A sensor hose slides through a guide beside an upright tube, 25 mm across, and this piece joins the guide's holder to the clamp on the tube. The clamp lies on one face with two M6 threads 38 mm apart, square to the tube, whose axis is 20 mm off that face; the holder's foot, 64 x 30 mm, lies on the other face, centred 44 mm above the clamp's centre and 19 mm to the right, seen from the tube, with two M6 threads 40 mm apart on a line that leans 27 degrees from the tube toward that side. The hose pulls with 70 N, 60 mm off the plate; it moves with a robot arm indoors, and 150 are needed a year.

The load is small: 70 x 0.06 = 4.2 N m, against a section 94 mm wide and 10 mm thick. What decides the thickness is the screws. One of the holder's screws lies under the tube, which passes 7.5 mm off the face. I sink both heads 6.5 mm, well clear of it, and 3.5 mm of aluminium remains under them.

The blank is 94 x 124 mm with 10 mm corners, milled from 6061 plate and tumbled. The clamp's holes go straight through. Their screws come from the holder's side, so the clamp half goes on first and the holder after it.

The holder's foot leans, so its corners reach 47 mm to the side and 79 mm up. The blank runs at least 15 mm past them. The hole nearest an edge, one of the clamp's, still has 9.7 mm of metal beside it.

The part in CadQuery (millimetres):

```python
"""Trumpet plate."""

from math import cos, radians, sin
import cadquery as cq


def polar(radius, angle, centre=(0, 0)):
    return centre[0] + radius * cos(radians(angle)), centre[1] + radius * sin(radians(angle))


HOLDER_SCREWS = (-20, 20)
CLAMP_SCREWS = (-19, 19)
CLAMP_PLATE_T = 10
TRUMPET_AT = (19, 44)
TRUMPET_TURN = -27
TRUMPET_PLATE = (-32, 62, -24, 100, 10)


def clamp_plate_holes(plate, at, turn):
    """The pair for a tube clamp, and the sunk pair for a hose holder."""
    return (
        plate.faces(">Z").workplane(origin=(0, 0, 0))
        .pushPoints([(u, 0) for u in CLAMP_SCREWS])
        .hole(6.6)
        .faces(">Z").workplane(origin=(0, 0, 0))
        .pushPoints([polar(v, turn + 90, at) for v in HOLDER_SCREWS])
        .cboreHole(6.6, 11, CLAMP_PLATE_T - 3.5)
    )


def plate_piece(corners, thickness):
    u0, u1, v0, v1, radius = corners
    return (
        cq.Workplane("XY")
        .box(u1 - u0, v1 - v0, thickness, centered=False)
        .translate((u0, v0, 0))
        .edges("|Z").fillet(radius)
    )


result = clamp_plate_holes(plate_piece(TRUMPET_PLATE, CLAMP_PLATE_T), TRUMPET_AT, TRUMPET_TURN)
```
